When a delivery robot drives into its charging dock, two copper contacts at its front meet the dock's sprung ones. This part holds them. Datum: the top face of the robot's base plate, on its centre line.

- Contacts: flat strips 52 mm wide and 5 mm thick, lying level one above the other. The upper one's lower face is at 62.5 mm, the lower one's upper face at 43.5 mm.
- Each strip is slotted for two M4 screws, 14 mm to each side of the centre line, and slides fore and aft for setting. With the strip in its normal place, the slots take a screw up to 5 mm ahead of or behind the line through the base plate's two holes.
- Base plate: two 4.5 mm holes, 36 mm to each side, reached from below.
- The dock presses each contact back with 20 N.
- 42 V between the contacts, 4 A.
- 200 a year.

The block must insulate, and at 200 a year a mould isn't worth its price. Printed PA12 needs no tool and is strong enough: the dock's push puts about 1 MPa on each leg.

It is a bridge. A beam 84 × 22 × 19 mm keeps the strips at their two heights, one screwed on top and one underneath. Two 12 mm legs stand over the plate's holes and leave 60 mm between them, so the lower strip has 4 mm free on each side.

Every screw goes into a threaded insert, since threads in nylon wouldn't last through repeated setting. The inserts' holes are 5 mm wide, and in the legs 10 mm deep. From above and below, holes of that depth would meet inside a 19 mm beam. With the upper pair 5 mm to the back and the lower pair 5 mm to the front they would clear each other, but that would spoil the setting: the screws would stand at opposite ends of the strips' slots, and from its normal place the upper strip would slide only back and the lower one only forward.

So all four of the beam's holes are on its middle line and 8.5 mm deep. They take inserts 8 mm long and M4 × 12 screws, which reach 7 mm in, keep 2 mm of nylon between them, and let each strip slide 5 mm both ways.

CAD program (FreeCAD, mm):

```python
"""Contact block. A bridge that holds one dock contact on top and one underneath."""

import FreeCAD as App
import Part
from FreeCAD import Vector

SIDES = (1, -1)


def pair(x, y):
    return [(s * x, y) for s in SIDES]


CONTACT_T = 5
CONTACT_Z = 101
CONTACT_PITCH = 24
PLATE_Z = 44
PLATE_T = 4
PLATE_TOP = PLATE_Z + PLATE_T
BLOCK_D = 22
BLOCK_LEG_X = 36
CONTACT_SCREW_X = 14

high, thick = CONTACT_Z - PLATE_TOP, CONTACT_PITCH - CONTACT_T
width = 2 * BLOCK_LEG_X + 12
top = high + thick / 2

bridge = Part.makeBox(width, BLOCK_D, thick, Vector(-width / 2, -BLOCK_D / 2, high - thick / 2))
legs = [Part.makeBox(12, BLOCK_D, high, Vector(x - 6, y - BLOCK_D / 2, 0)) for x, y in pair(BLOCK_LEG_X, 0)]
block = bridge.multiFuse(legs).removeSplitter()

# the two top edges along Y
top_edges = [e for e in block.Edges if e.BoundBox.ZMin > top - 0.01 and e.BoundBox.YLength > BLOCK_D - 0.01]
block = block.makeFillet(4, top_edges)

holes = [Part.makeCylinder(2.5, 10, Vector(x, y, 0)) for x, y in pair(BLOCK_LEG_X, 0)]  # for M4 inserts
for s in SIDES:
    for t in SIDES:
        start = Vector(s * CONTACT_SCREW_X, 0, high + t * thick / 2)
        holes.append(Part.makeCylinder(2.5, 8.5, start, Vector(0, 0, -t)))  # those from above and below stay 2 mm apart

result = block.cut(holes)
Part.show(result)
```
